- Function: a block inside a rectangular steel tube. It clamps a belt pulley's axle to the tube's wall and sets the axle's height.
- Cavity: 19.05 × 57.15 mm, open at the tube's end.
- Datum: the axle's line, square to the wide wall and in the middle of it.
- The axle's M10 screw comes through that wall and reaches 13 mm into the block.
- Two M6 screws run along the tube from its end, 16 mm to either side of the datum and 7.9 mm from the wall's inner face. They reach up to 24 mm into the block.
- At one end of the tube, 25 mm spacers stand between end plate and block, with the axle 51 mm from the plate.
- Load: up to 5 kN along the tube.
- Two per robot, 240 a year.

This is a nut for three screws, so I make it from steel flat bar with the threads cut straight into it. S235 bar of 50.8 × 15.875 mm fits the cavity as bought. The 3.2 mm left over in thickness lets the M10 screw pull the block hard against the wall without touching the far side.

The length is 52 mm: the spacers end 26 mm from the axle, and making the block symmetrical about its cross hole lets the same piece be turned over for the other end of the tube.

The M10 thread goes right through, 15.9 mm. The two M6 threads are 26 mm deep and share the load at 2.5 kN each, 124 MPa in the screws. They pass the M10 hole with 8 mm of steel between.

Sawing, drilling and tapping in a jig are all it needs before zinc plating.

The model, in build123d:

```python
"""Slider."""

from build123d import *

PITCH = {3: 0.5, 4: 0.7, 5: 0.8, 6: 1, 8: 1.25, 10: 1.5, 12: 1.75, 16: 2}
SLIDER_T = 15.875
SLIDER_W = 50.8
SLIDER_L = 52
JACK_Y = 16
JACK_IN = 26
HIGH = (Align.CENTER, Align.CENTER, Align.MAX)
WAY = {"+x": (1, 0, 0), "-x": (-1, 0, 0), "+y": (0, 1, 0), "-y": (0, -1, 0), "+z": (0, 0, 1), "-z": (0, 0, -1)}


def both(half, middle=0):
    return middle - half, middle + half


def grid(first, second):
    return [(u, v) for u in first for v in second]


def frame(origin, x_way, z_way):
    return Location(Plane(origin, x_dir=WAY[x_way], z_dir=WAY[z_way]))


def spots(way, level, points):
    """Places on the face at that level which looks that way; points give the two other coordinates, in the order x, y, z."""
    k = "xyz".index(way[1])
    return [frame((*p[:k], level, *p[k:]), "+y" if k == 0 else "+x", way) for p in points]


def drill(places, d, depth):
    with Locations(*places):
        Cylinder(d / 2, depth, align=HIGH, mode=Mode.SUBTRACT)


def tap(places, m, depth):
    """Blind tapped holes: the core is drilled three pitches deeper than the thread."""
    drill(places, m, depth)
    drill(places, round(m - PITCH[m] + 0.01, 1), depth + 3 * PITCH[m])


def tap_through(places, m, wall):
    drill(places, m, wall)


with BuildPart() as slider:
    Box(SLIDER_T, SLIDER_W, SLIDER_L)
    tap_through(spots("-x", -SLIDER_T / 2, [(0, 0)]), 10, SLIDER_T)
    tap(spots("+z", SLIDER_L / 2, grid([0], both(JACK_Y))), 6, JACK_IN)

result = slider.part
```
